A drinking fountain stores its cold water in a small upright copper tank. This part closes the upper end. The datum is the tank's axis at the shell's upper rim.

- The shell has a 111.3 mm bore. A coil inside it reaches up to 9 mm below the rim, and the joint may use 8 mm of the bore.
- Three copper tubes pass through vertically, in line: 7.94 mm on the axis and 11.11 mm at 40.6 mm to either side.
- All joints are brazed together in one pass through a furnace, which leaves copper soft.
- Internal pressure is up to 7 bar; the contents are drinking water near 5 to 10 °C.
- Insulation above allows the part to rise at most 35 mm over the rim.
- 3,000 a year.

A flat plate would bend under 7 bar, so this is a dished head. It is drawn from copper sheet in one stroke, trimmed and pierced, and copper brazes readily to the shell and tubes.

The crown radius is 130 mm and the knuckle 12 mm, both outside, in 1.9 mm sheet. The usual dished-head formula gives 0.7 × 128 × 1.64 / (2 × 1.9) = 39 MPa. That is a fair load for soft copper, and the formula is meant for crown radii up to the head's own width, 111 mm, so for this flatter crown it is only a guide. The finished tank needs a pressure test.

The skirt is 111.1 mm across, 0.1 mm a side smaller than the bore. It is straight for 9.7 mm, which covers the 8 mm lap. The dome rises 22 mm above the shell's rim.

The tube holes are 0.1 mm over size for braze. The outer two end 46.2 mm from the axis, and the knuckle starts at 48 mm, so they stay in the gently curved crown.

The model, in FreeCAD:

```python
"""Top head, dome up. The origin is on the tank's axis at the skirt's lower edge, 8 mm below the shell's upper rim."""

import math

import FreeCAD as App
import Part
from FreeCAD import Vector

EVAPORATOR_D = 7.938
WATER_D = 9.525
PORT_D = 11.112
INLET_D = EVAPORATOR_D
TANK_D = 114.3
TANK_WALL = 1.5
HEAD_T = 1.9
HEAD_H = 30
CROWN_R = 130
KNUCKLE_R = 12
HEAD_PLAY = 0.1  # a side, in the bore of drawn tube; braze fills the lap
INNER_R = (TANK_D - WATER_D) / 2 - TANK_WALL
PORT_Y = INNER_R - (WATER_D + PORT_D) / 2
WELL_D = PORT_D


def head_form(under):
    """A dished head as a solid, at a depth under its face."""
    rim_r = TANK_D / 2 - TANK_WALL - HEAD_PLAY - under
    crown_r = CROWN_R - under
    knuckle_r = KNUCKLE_R - under
    crown_z = HEAD_H - CROWN_R
    knuckle_x = rim_r - knuckle_r
    reach = CROWN_R - KNUCKLE_R  # between the crown's and the knuckle's centres
    rise = math.sqrt(reach**2 - knuckle_x**2)
    knuckle_z = crown_z + rise
    joint_a = math.atan2(rise, knuckle_x)  # where the knuckle meets the crown
    knuckle_a = joint_a / 2
    crown_a = (joint_a + math.pi / 2) / 2

    axis_low = Vector(0, 0, -under)
    rim_low = Vector(rim_r, 0, -under)
    rim_top = Vector(rim_r, 0, knuckle_z)
    knuckle_mid = Vector(
        knuckle_x + knuckle_r * math.cos(knuckle_a), 0, knuckle_z + knuckle_r * math.sin(knuckle_a)
    )
    joint = Vector(knuckle_x * crown_r / reach, 0, crown_z + rise * crown_r / reach)
    crown_mid = Vector(crown_r * math.cos(crown_a), 0, crown_z + crown_r * math.sin(crown_a))
    apex = Vector(0, 0, HEAD_H - under)

    profile = Part.Wire([
        Part.LineSegment(axis_low, rim_low).toShape(),
        Part.LineSegment(rim_low, rim_top).toShape(),
        Part.Arc(rim_top, knuckle_mid, joint).toShape(),
        Part.Arc(joint, crown_mid, apex).toShape(),
        Part.LineSegment(apex, axis_low).toShape(),
    ])
    return Part.Face(profile).revolve(Vector(0, 0, 0), Vector(0, 0, 1), 360)


TOP_HEAD_HOLES = [(PORT_D + 0.1, -PORT_Y), (INLET_D + 0.1, 0), (WELL_D + 0.1, PORT_Y)]  # d, y

head = head_form(0).cut(head_form(HEAD_T))
for d, y in TOP_HEAD_HOLES:
    head = head.cut(Part.makeCylinder(d / 2, HEAD_H, Vector(0, y, 1)))

result = head
Part.show(result)
```
